A porcelain bushing stands on a thin steel roof and must be pulled down onto it with 6 kN, from below, without point loads on the porcelain. Its shank is 50 mm across; a garter spring with an 8 mm coil lies in a half-round groove 22.7 mm below the roof's underside, standing 4 mm proud, and can be laid in after other parts are on the shank. On top of the roof the bushing's flange bears on a ring 73 to 89 mm across, which is where the sheet can take the reaction; we make 300 a year, and the bushing's fired sizes vary.

The spring turns a groove in brittle porcelain into a soft, even shoulder, so this part only has to press on it all round. It is a closed ring with a 52.5 mm bore, 1.25 mm clear of the shank. The spring measures 58 mm over its outside and cannot pass back through it. A 4 mm, 45° cone on the lower edge of the bore pushes the spring inward and down at once.

Four M6 threads on an 80 mm circle take screws that push up on the roof. That circle lies under the flange's bearing ring, so the sheet is squeezed and not bent. At 1.8 Nm each screw gives 1.8 / (0.2 × 0.006) = 1,500 N, 6 kN together, and its travel takes up the porcelain's scatter.

The ring is laser-cut from 6.35 mm stainless, 96 mm across. The cone is then bored, and the holes are drilled and tapped.

CAD program (CadQuery, mm):

```python
"""Clamp ring. Its cone presses the garter spring into the shank's groove, all round; 1.8 Nm on each screw gives 6 kN."""

import cadquery as cq

CLAMP_BORE = 52.5
CLAMP_D = 96
CLAMP_T = 6.35
CLAMP_CONE = 4
JACK_R = 40
JACK_COUNT = 4


result = (
    cq.Workplane("XY")
    .circle(CLAMP_D / 2)
    .circle(CLAMP_BORE / 2)
    .extrude(CLAMP_T)
    .faces("<Z")
    .edges(cq.selectors.RadiusNthSelector(0))
    .chamfer(CLAMP_CONE)
    .faces(">Z")
    .workplane(origin=(0, 0, 0))
    .polarArray(JACK_R, 0, 360, JACK_COUNT)
    .hole(6)
)
```
